- Moving cylinder that lifts a saw's head on a fixed piston rod.
- Datum: its lower end, z = 0, with z up.
- Lower end: a bronze bush and then a liner are pressed in for 65 mm bore, up to z = 80 mm.
- Piston: 65 mm, stroke 220 mm upwards from the liner. The rod's tip is 40 mm above the piston's lower face. Its seal, 66.4 mm when free, enters from above.
- Top: a screwed cap, M76 x 2, 22 mm deep.
- Head: a plate with an 80.1 mm hole whose top face is at z = 164 mm. A collar of 76 mm bore lies on it and takes the lift.
- An O-ring of 66 x 2 mm seals each end face.
- A G1/8 fitting enters at z = 12 mm.
- 20 bar, 6.6 kN of lift. 400 a year.

Stacking the contents gives the length: 80 mm of bushes, 220 mm of stroke, 40 mm to the rod's tip and 3 mm of clearance make 343 mm.

I start from cold-drawn S355 tube of 85 mm outside and turn the outside all over: a body left as drawn at 80 mm may be 0.35 mm oversize, and would not enter the head's 80.1 mm hole. The port is tapped before the bore is honed, so that its burr is honed away.

Lift passes through a shoulder. Below z = 164 mm the barrel is 80 mm across, above it 76 mm. The step bears under the collar with 6,600 N on 490 mm², or 13.5 MPa, and no weld warps the bore. Near the lower end the outside drops to 76 mm again.

The lift's pull is worst in the relief below the cap's thread: 844 mm², or about 8 MPa. The wall is only 3.9 mm thick there, so the hoop stress is 2 x 65 / (2 x 3.9) = 17 MPa, against 12 MPa in the 5.5 mm wall. The rim round the top O-ring is thinner still, 1.4 mm at its chamfered tip. Even a free ring of that wall would see only 2 x 70 / (2 x 1.4) = 50 MPa, a seventh of the steel's 355 MPa yield.

Each end has a 70 mm seat, 1.5 mm deep, that squeezes its O-ring by a quarter. At the top a taper of 0.8 mm over 3 mm lets the free seal in.

The model, in FreeCAD:

```python
"""Lift barrel."""

import math
import FreeCAD as App
import Part
from FreeCAD import Vector

G1_8 = 9.73
RING_SEAT = 1.5
BEAM_Z = 1046
LOWERING_Z = 894
BARREL_OD, BARREL_BORE, BARREL_Z0, BARREL_Z1 = 76, 65, 882, 1225
BARREL_BODY, BARREL_SPIGOT = 80, 26  # inside the beam
BARREL_L = BARREL_Z1 - BARREL_Z0
BARREL_SHOULDER = BEAM_Z - BARREL_Z0
CAP_THREAD = 22
CAP_PITCH = 2
X = Vector(1, 0, 0)


def turned(points):
    """An outline in (radius, z), revolved about z."""
    corners = [Vector(u, 0, v) for u, v in points]
    face = Part.Face(Part.makePolygon(corners + corners[:1]))
    return face.revolve(Vector(0, 0, 0), Vector(0, 0, 1), 360)


def stud(d, pitch, shoulder, tip):
    """Outline of a threaded end from its shoulder: relief, thread and chamfer."""
    way, root = math.copysign(1, tip - shoulder), d / 2 - 0.8 * pitch
    return [(root, shoulder), (root, shoulder + way * 2 * pitch), (d / 2, shoulder + way * 2 * pitch), (d / 2, tip - way * 0.8 * pitch), (root, tip)]


r, body, bore, top = BARREL_OD / 2, BARREL_BODY / 2, BARREL_BORE / 2, BARREL_L
part = turned([(bore + 2.5, 0), (r - 0.5, 0), (r, 0.5), (r, BARREL_SPIGOT), (body, BARREL_SPIGOT + 2), (body, BARREL_SHOULDER), (r, BARREL_SHOULDER),
               (r, top - CAP_THREAD), *stud(BARREL_OD, CAP_PITCH, top - CAP_THREAD, top), (bore + 2.5, top),
               (bore + 2.5, top - RING_SEAT), (bore + 0.8, top - RING_SEAT), (bore, top - RING_SEAT - 3), (bore, RING_SEAT + 1.5), (bore + 0.5, RING_SEAT), (bore + 2.5, RING_SEAT)])
part = part.cut(Part.makeCylinder(G1_8 / 2, body, Vector(0, 0, LOWERING_Z - BARREL_Z0), X))

result = part
Part.show(result)
```
